- Job: closes the belly of a helicopter's frame under the fuel tank and carries the fuel valve and two pumps.
- Datum: mast axis at ground level; x across, y aft, z up.
- Two frame webs, outer faces at x = ±232.5. Their lower edges lie at z = 545 from y = -1080 to 60, and climb forward of that at 24 degrees. Holes of 5.2 mm at z = 566, y = -1030, -560, -270 and 20.
- Angles on the webs begin at z = 590; the tank's floor is at z = 602, and joists under it reach down to z = 590.
- A 48 mm landing gear tube crosses at y = -695, z = 560.
- Valve: M5 feet at x = ±15, y = -242 and -202. Pumps: x = ±70 and ±110, y = -165 and -55. Each stands up to 50 mm high.
- Fuelling coupling, 20 mm thread, at (170, -450). Vent grommet, 20 mm hole, at (-70, 42).
- Load: 1.7 kg of equipment at 2.5 g. Rain, grit, spilt fuel.
- 20 a year.

Equipment of 1.7 kg at 2.5 g is only 42 N, so the tray is mainly a cover and can be thin. It is laser-cut and folded from 1.2 mm 5052, which bends without cracking and stands rain and fuel.

The floor lies at z = 532. That leaves just under 3 mm below the landing gear tube, and room for the pumps under the tank. The side flanges rise 54 mm outside the webs, where the rivets can be reached, and stop 4 mm short of the angles. Each is notched 60 mm wide for the tube.

At the front a lip of about 150 mm turns up at 26 degrees, close to the slope of the webs. Six millimetres of flat sheet separate it from the side flanges, so the bends don't run into each other. The rear edge has no flange.

The floor sags between the webs. Without a drain, rain and leaked fuel would stand round the electric pumps, which is a fire hazard. So it has two drain holes of 10 mm at x = 0: one at y = -110, between the pumps, and one at y = -1050, behind the front lip, where liquid gathers when the nose is down.

CAD program (FreeCAD, mm):

```python
"""Belly tray. x and y count from the mast axis; z = 0 is the floor's underside, 532 above the ground."""

import math
import FreeCAD as App
import Part
from FreeCAD import Vector

X, Z = Vector(1, 0, 0), Vector(0, 0, 1)
CLEAR = {3: 3.4, 4: 4.5, 5: 5.5, 6: 6.6, 8: 9, 10: 11}
RIVET_HOLE = 5.2


def sin(degrees):
    return math.sin(math.radians(degrees))


def cos(degrees):
    return math.cos(math.radians(degrees))


def corners(x, y, w, l):
    return [Vector(x + i * w / 2, y + j * l / 2, 0) for i in (-1, 1) for j in (-1, 1)]


def drill(places, d, depth, way=Z):
    """Cutters for holes that start at places and run along way, 1 longer at each end."""
    return [Part.makeCylinder(d / 2, depth + 2, p - way * 1, way) for p in places]


def block(xs, ys, zs):
    spans = (xs, ys, zs)
    return Part.makeBox(*(abs(b - a) for a, b in spans), Vector(*(min(span) for span in spans)))


def fold(a, b, high, t, angle=90):
    """A flange along the edge a to b of a flat sheet. It bends up at a radius of 1.5 t; high is its height when square."""
    a, b, r = Vector(*a, 0), Vector(*b, 0), 1.5 * t
    out = (b - a).cross(Z).normalize()

    def on_arc(z, turn):
        radius = r + t - z
        return a + out * (radius * sin(turn)) + Z * (r + t - radius * cos(turn))

    leg = (out * cos(angle) + Z * sin(angle)) * (high - r - t)
    outer, inner = [[on_arc(z, turn) for turn in (0, angle / 2, angle)] for z in (0, t)]
    section = Part.Wire([
        Part.Arc(*outer).toShape(),
        Part.makeLine(outer[2], outer[2] + leg),
        Part.makeLine(outer[2] + leg, inner[2] + leg),
        Part.makeLine(inner[2] + leg, inner[2]),
        Part.Arc(inner[2], inner[1], inner[0]).toShape(),
        Part.makeLine(inner[0], outer[0]),
    ])
    return Part.Face(section).extrude(b - a)


BEAM_X, BEAM_T = 230, 2.5
BEAM_OUT = BEAM_X + BEAM_T
TRAY_T, TRAY_Y = 1.2, (-1080, 60)
# place, size and screw of each unit
UNITS = {"Fuel valve": ((0, -222), (50, 60, 48), 5),
         "Left fuel pump": ((90, -110), (60, 130, 50), 5),
         "Right fuel pump": ((-90, -110), (60, 130, 50), 5)}
FUELLING_AT, VENT_AT = (170, -450), (-70, 42)  # in the belly tray
DRAIN_D, DRAIN_Y = 10, (-1050, -110)  # behind the front lip, and between the pumps
BEAM_RIVETS = [(y, 34) for y in (-1030, -560, -270, 20)]
CROSS_TUBE_Y = (-695, 355)

half, (front, rear) = BEAM_OUT - 1.5 * TRAY_T, TRAY_Y
part = block((-half, half), (front - 6, rear), (0, TRAY_T))
part = part.multiFuse([
    fold((half, front), (half, rear), 54, TRAY_T),
    fold((-half, rear), (-half, front), 54, TRAY_T),
    fold((-half, front - 6), (half, front - 6), 150, TRAY_T, 26),
]).removeSplitter()

cutters = []
for s in (-1, 1):
    cutters.append(block((s * (half - 6), s * (half + 10)), (CROSS_TUBE_Y[0] - 30, CROSS_TUBE_Y[0] + 30), (-1, 60)))
    cutters += drill([Vector(s * (BEAM_OUT + TRAY_T), y, z) for y, z in BEAM_RIVETS], RIVET_HOLE, TRAY_T, X * -s)
for (x, y), (w, l, _), screw in UNITS.values():
    cutters += drill(corners(x, y, w - 20, l - 20), CLEAR[screw], TRAY_T)
cutters += drill([Vector(*FUELLING_AT, 0)], 20.5, TRAY_T)
cutters += drill([Vector(*VENT_AT, 0)], 20, TRAY_T)
cutters += drill([Vector(0, y, 0) for y in DRAIN_Y], DRAIN_D, TRAY_T)

result = part.cut(cutters)
Part.show(result)
```
